- Closes the rear of a robot's connector box and carries its two plug sockets. It comes off for access to the leads.
- Datum: the middle of the window that it covers, 232 × 85 mm, less an ear of 8 mm radius round each of the two middle screws.
- Six M4 screws at 0 and ±125 mm across, ±45 mm up. Under it lies a foam gasket, held to 2 mm by spacers.
- Two sockets, 60 mm either side and 16.5 mm below the datum. Each needs an 86 × 36 mm opening and four M4 screws on 103 × 32 mm; their flanges are 113 × 43 mm. The screws reach 4 mm past flange and gasket.
- Room inside the hood: 272 mm wide, 113 mm high.
- Loads: plugs pushed and levered home by hand.
- Dust and spatter outside, IP54.
- 300 a year.

The sockets' screws decide the thickness. They reach 4 mm past flange and gasket, so a 4 mm plate tapped right through uses all of that, nearly six turns of M4, and needs no loose nuts behind. The same thickness keeps the plate straight over the foam between screws 125 mm apart.

I cut it from mild steel by laser, with both openings and the six clearance holes. The eight socket holes and the earth hole are drilled and tapped in a jig, and the plate is powder coated with their threads plugged and a spot of 12 mm round the earth hole masked on the inside.

The lid has an earth point of its own. It carries the motors' 220 V socket, and otherwise only screws through paint would join it to the earthed box, so a chafed core could make it live. The earth hole is M4, tapped through 20 mm straight above the datum, and the bare spot round it takes the ring terminal of a lead from the power socket's earth terminal. An M4 × 6 screw holds that from the inside; set with threadlocker, it also closes the hole against dust. I ask the harness's designer for the lead: 2.5 mm², like the thickest motor cores, and 150 mm long. Both its ends are on the lid, so it stays joined when the lid comes off.

At 262 × 103 mm it overlaps the window by 15 mm at the ends and 9 mm above and below, which gives the gasket its land, and it still leaves 5 mm of that room free all round. The corners have a radius of 4 mm. The socket flanges end up 7 mm apart, and the lid's own screw heads stay clear of them.

CAD program (FreeCAD, mm):

```python
"""Connector lid.

The origin is the robot's, on the floor under its first axis, with z up. The brief's datum lies at x = -251, y = 0, z = 82.5, and the lid's outside looks toward -x.
"""

import FreeCAD as App
import Part
from FreeCAD import Vector

CLEARANCE = {3: 3.4, 4: 4.5, 5: 5.5, 6: 6.6, 8: 9, 10: 11, 12: 13.5}
BOX_SHEET = 2
PANEL_X = -249
LID_Z = 82.5
LID_SIZE = (262, 103, 4)
LID_THICK = 4
SOCKET_Y, SOCKET_Z, SOCKET_CUTOUT = (-60, 60), 66, (86, 36)  # heavy-duty connectors, size 16B: power on the right, encoders on the left
HATCH_SPACER = (4.3, 7, 2)


def corners(x, y):
    return [(x, y), (-x, y), (-x, -y), (x, -y)]


def slab(y, z, length, width, radius):
    """A plate as thick as the lid, centred on y and z, with rounded corners."""
    box = Part.makeBox(LID_THICK, length, width, Vector(LID_OUTSIDE, y - length / 2, z - width / 2))
    return box.makeFillet(radius, [e for e in box.Edges if e.BoundBox.XLength > LID_THICK / 2])


def holes(spots, d):
    """Cutters for holes through the lid, at (y, z) spots."""
    return [Part.makeCylinder(d / 2, LID_THICK, Vector(LID_OUTSIDE, y, z), Vector(1, 0, 0)) for y, z in spots]


LID_SEAT = PANEL_X - BOX_SHEET
LID = LID_SEAT - HATCH_SPACER[2]
LID_OUTSIDE = LID - LID_THICK
LID_BOLTS = [(y, LID_Z + z) for y in (-125, 0, 125) for z in (-45, 45)]
SOCKET_TAPS = [(socket_y + y, SOCKET_Z + z) for socket_y in SOCKET_Y for y, z in corners(51.5, 16)]
EARTH_TAP = (0, LID_Z + 20)  # above the datum; no powder for 12 round it on the inside

lid = slab(0, LID_Z, *LID_SIZE)
cutouts = [slab(y, SOCKET_Z, *SOCKET_CUTOUT, 3) for y in SOCKET_Y]
lid = lid.cut(cutouts + holes(LID_BOLTS, CLEARANCE[4]) + holes(SOCKET_TAPS + [EARTH_TAP], 4))

result = lid
Part.show(result)
```
